Twelve countersunk screws join two links of a robot arm round a Ø120 barrel. A trim band hides them, and a dealer takes it off to separate the links.
- Groove in the barrel: floor Ø118.4, 10.2 wide.
- The screws' countersinks are 9.5 wide at the groove's floor, in the middle of the groove. Heads lie 0.25 below the floor.
- Outside flush with the barrel.
- It goes on last, from the side, since the links at both ends block the way along the axis. It must come off and go on again without losing its shape.
- No screws or glue. Workshop air, occasional splashes, visible surface.
- 1,800 a year.

With links at both ends the band can't be a closed ring. It is a strip 10 mm wide and 0.8 thick, cut, rolled to Ø120 and polished, with a 0.6 mm split that can be turned to the back.

To pass over the barrel from the side it must open to a radius of about 80 mm. Opened evenly, that bends the strip to 0.4 × (1/59.6 − 1/80.5) × 195,000 = 340 MPa. Annealed stainless yields near 200 MPa and would stay open. Hard-rolled 301 springs back, and needs neither paint nor plating.

The thickness fills the groove's depth, so nothing stands proud. The width covers the 9.5 mm countersinks with a quarter of a millimetre to spare on each side and leaves 0.2 mm of play in the groove.

CAD program (OpenSCAD, mm):

```openscad
// Large band.

$fn = 360;

BAND_W = 10;
BAND_T = 0.8;
BAND_SPLIT = 0.6;

r = 60;

band_angle = 360 - BAND_SPLIT / r * 180 / PI;

// Half a section through the Z axis, to be revolved.
module ring(r0, r1, z0, z1) {
    translate([r0, z0])
        square([r1 - r0, z1 - z0]);
}

rotate_extrude(angle = band_angle)
    ring(r - BAND_T, r, -BAND_W / 2, BAND_W / 2);
```
